Below a servo's motor and circuit board, this cover closes the case and keeps both in place. Sizes in mm; x from the case's centre, z up from the closed case's underside.
- The section above is 37×18, 35×16 inside, and meets the cover at z 3.2
- Four screws, 1.7×22, enter from below at (±16.3, ±6.8). Their heads are 3.2 across and 1.4 high, bear at z 0.9 and may stand 0.5 proud
- Motor, 15.4 across, at x −8.9: rear face z 2.2, with a 4 mm boss down to z 1.2. Two foam pads, 1.6 thick, must be squeezed to 1.2 under it
- Board: underside z 7.5, 15.4 wide; push it up against rests at x 2.0 and 12.6, y ±7.7
- Rubber lead sleeve, 4×3.8, leaves at the +x end, centred on the joint, and must be gripped. Its inner flange, 5.6×4.15 and 1.6 long, sits right behind the end wall
- Indoor and fair-weather use; 60,000 a year

The cover has to clamp three things as the screws close it: board, motor pads and lead sleeve. It is an open tray, injection moulded in PA6-GF30 and parted at its rim.

The floor is 1 mm thick, which leaves the pads their 1.2 mm and clears the motor's boss by 0.2 mm. Over each screw head the floor steps up, so 1 mm of plastic remains above a 0.9 mm recess. The recesses run out through the corners.

Four posts rise to z 7.53 under the board's edges and nip it by 0.03 mm. Six small tabs stand 0.8 mm above the rim, with 0.04 mm of play inside the section above, and stop the cover sliding.

The half notch for the sleeve is 0.18 mm tight at the sides and below, so closing the case squeezes the rubber onto the wires. Since the notch lies in the rim, it needs no slide.

CAD program (FreeCAD, mm):

```python
"""Bottom cover."""

import math
import FreeCAD as App
import Part
from FreeCAD import Vector

CASE_L, CASE_W, CORNER_R = 37, 18, 0.6
WALL, DRAFT, DEEP_DRAFT = 1.0, 1.0, 0.6
SEAM = 3.2
SEAM_BREAK, EDGE_R, LEAD_IN = 0.12, 0.3, 0.3
LIP_T, LIP_H, LIP_PLAY, TAB_Y = 0.8, 0.8, 0.04, 4.0
RIB_T = 0.9
INSIDE_R = 0.25
SCREW_X, SCREW_Y, HEAD_RECESS, HEAD_ROOM = 16.3, 6.8, 0.9, 2.0
SCREW_HOLE = 1.9
TUBE_R = 1.95
OUTPUT_CENTRES = 10
OUTPUT_X = 8.6
CENTRE_X = OUTPUT_X - OUTPUT_CENTRES
BOARD_Z = 7.5
BOARD_REST_XS = (2.0, 12.6)
BOARD_REST = 0.7
BOARD_NIP = 0.03
RELIEF_W, RELIEF_H, RELIEF_R = 4.0, 3.8, 0.8
RELIEF_SQUEEZE = 0.18  # on each side: the closed seam presses the rubber onto the wires
SCREWS = [(sx * SCREW_X, sy * SCREW_Y) for sx in (-1, 1) for sy in (-1, 1)]


def edges_at(shape, z):
    return [e for e in shape.Edges if all(abs(v.Z - z) < 1e-4 for v in e.Vertexes)]


def line(a, b):
    return Part.LineSegment(a, b).toShape()


def rectangle(x, y, length, width, z):
    """A rectangular wire centred on x, y at height z."""
    a, b = length / 2, width / 2
    corners = [(-a, -b), (a, -b), (a, b), (-a, b), (-a, -b)]
    return Part.makePolygon([Vector(x + dx, y + dy, z) for dx, dy in corners])


def rounded_rectangle(length, width, r, z=0.0):
    """A wire with rounded corners, centred on the Z axis at height z."""
    x, y = length / 2, width / 2
    k = r * (1 - math.sqrt(0.5))
    points = [
        (x, y - r), (x - k, y - k), (x - r, y),
        (r - x, y), (k - x, y - k), (-x, y - r),
        (-x, r - y), (k - x, k - y), (r - x, -y),
        (x - r, -y), (x - k, k - y), (x, r - y),
    ]
    p = [Vector(px, py, z) for px, py in points]
    edges = []
    for i in range(0, 12, 3):
        edges += [line(p[i - 1], p[i]), Part.Arc(p[i], p[i + 1], p[i + 2]).toShape()]
    return Part.Wire(edges)


def floor_block(x, y, length, width, height):
    """A block that stands on the floor, centred on x, y."""
    return Part.makeBox(length, width, height, Vector(x - length / 2, y - width / 2, WALL))


def corner_blocks(r, height):
    """Four blocks, each round a case screw with radius r and reaching out past its corner."""
    block = Part.Face(rounded_rectangle(4 * r, 4 * r, r)).extrude(Vector(0, 0, height))
    return [block.translated(Vector(x + math.copysign(r, x), y + math.copysign(r, y), 0)) for x, y in SCREWS]


def room_plan(length, width, r, z):
    """The outline of a room at height z, with a corner of radius r round each screw."""
    k = r * math.sqrt(0.5)
    corner = [
        (length / 2, SCREW_Y - r),
        (SCREW_X, SCREW_Y - r),
        (SCREW_X - k, SCREW_Y - k),
        (SCREW_X - r, SCREW_Y),
        (SCREW_X - r, width / 2),
    ]
    corners = []
    for sx, sy in ((1, 1), (-1, 1), (-1, -1), (1, -1)):
        corners.append([Vector(sx * x, sy * y, z) for x, y in corner][::sx * sy])
    edges = []
    for i, (a, b, mid, c, d) in enumerate(corners):
        edges += [line(corners[i - 1][-1], a), line(a, b), Part.Arc(b, mid, c).toShape(), line(c, d)]
    return Part.Wire(edges)


def room(mouth, length, width, depth, r, angle):
    """The drafted inside of a case piece, from its mouth's height downward; it leaves a block of radius r round each screw."""
    inset = depth * math.tan(math.radians(angle))
    far_z = mouth - depth
    solid = Part.makeLoft([
        room_plan(length, width, r, mouth),
        room_plan(length - 2 * inset, width - 2 * inset, r + inset, far_z),
    ], True, True)
    corners = [
        e for e in solid.Edges
        if e.BoundBox.ZLength > depth / 2
        and (abs(e.CenterOfMass.x) > length / 2 - 0.2 or abs(e.CenterOfMass.y) > width / 2 - 0.2)
    ]
    return solid.makeFillet(INSIDE_R, corners + edges_at(solid, far_z))


def relief_plan(grow_w=0.0, grow_h=0.0):
    """The strain relief's section."""
    return Part.Face(rounded_rectangle(RELIEF_W + 2 * grow_w, RELIEF_H + 2 * grow_h, RELIEF_R))


def lead_notch():
    """The notch in the bottom seam, tighter than the strain relief."""
    plan = relief_plan(-RELIEF_SQUEEZE, -RELIEF_SQUEEZE)
    # Turn X to Y, Y to Z and Z to X
    plan.Placement = App.Placement(Vector(CASE_L / 2, 0, SEAM), App.Rotation(Vector(1, 1, 1), 120))
    return plan.extrude(Vector(-2 * WALL, 0, 0))


inset = SEAM * math.tan(math.radians(2 * DRAFT))
cover = Part.makeLoft([
    rounded_rectangle(CASE_L, CASE_W, CORNER_R, SEAM),
    rounded_rectangle(CASE_L - 2 * inset, CASE_W - 2 * inset, CORNER_R - inset, 0),
], True, True)
cover = cover.makeFillet(EDGE_R, edges_at(cover, 0))
cover = cover.makeChamfer(SEAM_BREAK, edges_at(cover, SEAM))

# Inside: the floor steps up over each screw head
cover = cover.cut(room(SEAM, CASE_L - 2 * WALL, CASE_W - 2 * WALL, SEAM - HEAD_RECESS - WALL, TUBE_R - 0.15, DRAFT))
cover = cover.cut(room(SEAM, CASE_L - 2 * WALL, CASE_W - 2 * WALL, SEAM - WALL, HEAD_ROOM + RIB_T, DRAFT))

# Corner reliefs and holes for the screws
for block in corner_blocks(HEAD_RECESS and HEAD_ROOM, HEAD_RECESS):
    cover = cover.cut(block)
for x, y in SCREWS:
    cover = cover.cut(Part.makeCylinder(SCREW_HOLE / 2, SEAM, Vector(x, y, 0)))
cover = cover.removeSplitter()

# Tabs that locate it in the middle case, and posts that clamp the board against its rests
tab_x, lip_y = CASE_L / 2 - WALL - LIP_PLAY, CASE_W / 2 - WALL - LIP_PLAY
tab_h = SEAM + LIP_H - WALL
tabs = [floor_block(sx * (tab_x - LIP_T / 2), sy * TAB_Y, LIP_T, RIB_T, tab_h) for sx in (-1, 1) for sy in (-1, 1)]
tabs += [floor_block(CENTRE_X - 3 * WALL, side * (lip_y - LIP_T / 2), RIB_T, LIP_T, tab_h) for side in (-1, 1)]
tabs = [tab.makeChamfer(LEAD_IN / 2, edges_at(tab, SEAM + LIP_H)) for tab in tabs]
cover = cover.multiFuse(tabs).removeSplitter()

rib_h = SEAM - WALL - SEAM_BREAK
ribs = [floor_block(sx * tab_x, sy * TAB_Y, WALL / 2, RIB_T, rib_h) for sx in (-1, 1) for sy in (-1, 1)]
for x in (CENTRE_X - 3 * WALL, *BOARD_REST_XS):
    ribs += [floor_block(x, side * lip_y, RIB_T, WALL, rib_h) for side in (-1, 1)]
cover = cover.multiFuse(ribs).removeSplitter()

posts = []
post_l, post_w = RIB_T + 0.1, 2 * BOARD_REST - 0.3
post_top = BOARD_Z + BOARD_NIP
inset = (post_top - WALL) * math.tan(math.radians(DEEP_DRAFT))
for x in BOARD_REST_XS:
    for side in (-1, 1):
        y = side * (lip_y - BOARD_REST + 0.1)
        posts.append(Part.makeLoft([
            rectangle(x, y, post_l, post_w, WALL),
            rectangle(x, y, post_l - 2 * inset, post_w - 2 * inset, post_top),
        ], True, True))
cover = cover.multiFuse(posts).removeSplitter()

# Lower half of the lead's notch
cover = cover.cut(lead_notch())

result = cover.removeSplitter()
Part.show(result)
```
